A technician sets how stiffly a manikin's elbow, knee or ankle holds its pose, from outside and with a hand key. Your part is what he turns.

It closes a recess 20.4 mm wide in the limb's surface. The stack inside ends 1.5 mm below that surface with a disc spring, 16 mm outside and 8.2 mm bore, about 1 mm high when loaded. Your part must keep this spring centred and press it with 970 N. It pulls against an M8 thread that starts 2.8 mm below the surface and runs 17.2 mm inward; leads pass behind its far end, so do not come out there.

Clothing is drawn over the joint: stay within 0.5 mm of the surface and leave no edge to catch. The stack below is keyed, so no joint torque reaches you. The place gets damp. Twelve go into each manikin, 72 a year.

No stock screw has a head this wide and thin, so it is turned from stainless 303 bar. The head is 20 mm across, which nearly fills the recess, and 1.6 mm thick, so it stands 0.1 mm proud. Its rim is bevelled by 0.4 mm and the head is painted like the skin.

Under the head a plain 8 mm pilot, 1 mm long, centres the spring. A relief of 6.3 mm follows, then M8 thread to 14 mm. Eleven millimetres of thread engage, and the tip ends 4.5 mm short of the hub's inner end.

A head this thin cannot hold a socket by itself, so the 4 mm hexagon goes 2.5 mm deep, down into the pilot. The drill that clears the way for the broach runs on into the relief. That is the weakest section: a ring of 6.3 over 4 mm, 18.6 mm². At 970 N it carries 52 MPa, which is comfortable.

CAD program (CadQuery, mm):

```python
"""Pivot screw. z = 0 is the underside of its head, 1.5 below the limb's surface, and z points outward."""

import math

import cadquery as cq


def turned(*profile):
    """A body of revolution about Z from (radius, z) corners."""
    return cq.Workplane("XZ").polyline(profile).close().revolve(360, (0, 0, 0), (0, 1, 0))


CAP_D, CAP_T, PIVOT_PILOT, PIVOT_RELIEF, PIVOT_END, KEY_AF, KEY_DEPTH = 20, 1.6, -1, -3, -14, 4, 2.5  # M8
PIVOT_PROFILE = [(0, PIVOT_END), (3.2, PIVOT_END), (4, PIVOT_END + 0.8), (4, PIVOT_RELIEF), (3.15, PIVOT_RELIEF), (3.15, PIVOT_PILOT), (4, PIVOT_PILOT), (4, 0),
                 (CAP_D / 2, 0), (CAP_D / 2, CAP_T - 0.4), (CAP_D / 2 - 0.4, CAP_T), (0, CAP_T)]

key = (
    cq.Workplane("XY", origin=(0, 0, CAP_T))
    .polygon(6, KEY_AF / math.cos(math.radians(30)))
    .extrude(-KEY_DEPTH)
)

r = KEY_AF / 2
drill_end = CAP_T - (KEY_DEPTH + 1)
drill = turned((0, CAP_T + 1), (r, CAP_T + 1), (r, drill_end), (0, drill_end - 0.6 * r))

screw = turned(*PIVOT_PROFILE).cut(key).cut(drill)

result = screw
```
